- Job: carry the two spare-seedling racks of a riding rice transplanter out to both sides of its frame.
- Datum: machine centreline and ground.
- Two frame hangers, 40 mm square, come down at 200 mm each side. Their lower ends are 535 mm above ground.
- Two upright rack posts, 40 mm square, have their inner faces at 680 mm each side. They may reach down as far as needed. Hangers and posts stand in one line across the machine.
- Load on each post: 500 N of rack, mats and equipment, centred 875 mm from the centreline and about 1,500 mm above ground. Allow 1,500 N in jolts, and 250 N fore and aft in braking.
- Nothing may hang lower than 450 mm above ground.
- Mud and washing water; the frame is coated after joining.
- 100 a year.

This is a beam with both ends overhanging. A jolt gives 1,500 N × (875 − 220) mm = 983 N m at the hanger's outer face. Braking adds twist, 250 N × 995 mm = 249 N m, so I want a closed section. It also bends the tube sideways, 250 N × 655 mm = 164 N m.

I choose S355 box tube, 40 × 60 × 4 mm, with the 60 mm upright. With its rounded corners the section modulus is 10,700 mm³ upright and 8,400 mm³ sideways, so the jolt gives 92 MPa and braking adds about 20 MPa. Bending thus reaches about 110 MPa, under a third of the yield strength; the twist adds about 15 MPa of shear. The 40 mm width matches hangers and posts, and the underside stays 475 mm above ground.

One piece runs right across, 1,360 mm long, so the two racks' moments balance through the tube and not through a joint. It is sawn square at both ends to butt against the posts, and is welded there and under the hangers. It has no holes, which would weaken it and let water in.

The part in CadQuery (millimetres):

```python
"""Outrigger. Z runs across the machine from its centreline, and Y points up; the origin is in the middle of the tube, 505 mm above ground."""

import cadquery as cq

POST = (40, 40, 4)
RACK_Y = 700


def box_tube(section, length):
    w, h, wall = section
    outer = cq.Workplane("XY").box(w, h, length).edges("|Z").fillet(1.5 * wall)
    bore = cq.Workplane("XY").box(w - 2 * wall, h - 2 * wall, length).edges("|Z").fillet(0.5 * wall)
    return outer.cut(bore)


result = box_tube((40, 60, 4), 2 * RACK_Y - POST[1])
```
